- Gear that keeps the second rotor of a Roots vacuum pump in time with the first, 1:1 at 2,900 rpm. The rotors pass 0.3 mm apart and must never touch.
- Mate: 58 teeth, normal module 2, pressure angle 20°, right-hand helix of 14.8°, 32 mm wide, at 120 mm centres. Backlash is 0.1 mm, half of it from each gear.
- Seat: a hub with a Ø49.99 pilot, 38 mm long, standing on a Ø90 flange with six M8 threads on Ø72.
- The fitter must be able to turn the gear at least 1.5° either way on its hub, then lock it.
- A Ø150 splash disc on the other shaft turns 38 mm from the flange face.
- Torque: about 5 N m running. The drive's coupling slips at 70 N m. If one rotor jams, the gears must also stop the other, which has about 0.05 kg m².
- Thrown oil, under vacuum. The whole pump may make 80 dB(A).
- We can't grind teeth. 300 a year.

The teeth have to be accurate as hobbed, because nothing can be ground off them afterwards. I take 31CrMoV9 and nitride it: that hardens the flanks without a quench, so they keep their shape. Only the bore and faces are ground.

The mate sets 58 teeth, module 2 and a left-hand helix. At 32 mm width the helix overlaps 32 × tan 14.8° / 6.5 = 1.3 tooth pitches, which quietens the mesh. Each tooth is 0.05 mm thin, for half the backlash.

The gear is a plain rim with a Ø50 bore. With 0.01 mm of play on the pilot it stays true while it is turned. Six Ø10 holes give the M8 screws 1 mm either way at 36 mm radius, or 1.6°. The screws' heads reach past the splash disc's plane, but end 42.5 mm from the gear's axis; the disc's edge stays 45 mm from it.

After that, friction holds the timing. 70 N m at 36 mm is 1.9 kN; six screws at about 15 kN each, with friction of 0.1, hold 9 kN.

That holds against the drive, but not in a sudden jam. The other rotor then brings ½ × 0.05 × 304² = 2.3 kJ, and 9 kN at 36 mm, or 324 N m, would need 7 rad to stop it, more than a full turn. The gear will slip on its hub until the screws meet the sides of their holes. Those 1.6° take up only 9 J, and the rest goes into screws, teeth and shafts. They are also 1.7 mm at the 60 mm pitch radius, where the lobes have 0.3 mm, so the rotors can strike each other.

So the gear misses this need. Pins through gear and hub wouldn't save it: to stop the rotor within a tenth of a turn takes 3.7 kN m, and the Ø30 shaft end yields near 2 kN m. What must change is the inlet, which needs a strainer to keep out loose pieces that could jam a rotor. After any jam the six screws must be replaced, gears, shafts and rotors checked for damage, and the rotors timed again before the pump is started.

CAD program (CadQuery, mm):

```python
"""Driven gear."""

import math
import cadquery as cq

CENTRES = 120
LEAD_IN = 1
TEETH, MODULE, PRESSURE_ANGLE, BACKLASH, GEAR_W = 58, 2, 20, 0.1, 32
HELIX = math.degrees(math.acos(TEETH * MODULE / CENTRES))
GEAR_D, GEAR_HOLE_D = CENTRES + 2 * MODULE, 10
PILOT_D = 50
GEAR_PCD = 72


def slope(degrees):
    return math.tan(math.radians(degrees))


def polar(r, degrees):
    return r * math.cos(math.radians(degrees)), r * math.sin(math.radians(degrees))


def chamfered_bore(d, z0, z1, edge):
    r = d / 2
    return (
        cq.Workplane("XZ")
        .polyline([(0, z0), (r + edge, z0), (r, z0 + edge), (r, z1 - edge), (r + edge, z1), (0, z1)])
        .close()
        .revolve(360, (0, 0), (0, 1))
    )


def helical_teeth(hand):
    """Involute teeth from z = 0, where one of them lies on +X; hand is 1 for a right-hand helix."""
    pitch, tip, root = CENTRES / 2, GEAR_D / 2, CENTRES / 2 - 1.25 * MODULE
    base = pitch * math.cos(math.atan(slope(PRESSURE_ANGLE) / math.cos(math.radians(HELIX))))

    def involute(r):
        return math.tan(math.acos(base / r)) - math.acos(base / r)

    radii = [root + (tip - root) * k / 4 for k in range(5)]
    flank = [(r, math.degrees(math.pi / (2 * TEETH) - BACKLASH / (4 * pitch) + involute(pitch) - involute(r))) for r in radii]
    profile = cq.Workplane("XY").moveTo(*polar(root, -flank[0][1]))
    for at in (k * 360 / TEETH for k in range(TEETH)):
        rising, falling = ([polar(r, at + side * half) for r, half in flank] for side in (-1, 1))
        profile = (
            profile.spline(rising[1:], includeCurrent=True)
            .threePointArc(polar(tip, at), falling[-1])
            .spline(falling[-2::-1], includeCurrent=True)
            .threePointArc(polar(root, at + 180 / TEETH), polar(root, at + 360 / TEETH - flank[0][1]))
        )
    return profile.close().twistExtrude(GEAR_W, hand * math.degrees(GEAR_W * slope(HELIX) / pitch))


rim = helical_teeth(-1)

gear_holes = (
    cq.Workplane("XY")
    .polarArray(GEAR_PCD / 2, 0, 360, 6)
    .circle(GEAR_HOLE_D / 2)
    .extrude(GEAR_W)
)

result = rim.cut(chamfered_bore(PILOT_D, 0, GEAR_W, LEAD_IN)).cut(gear_holes)
```
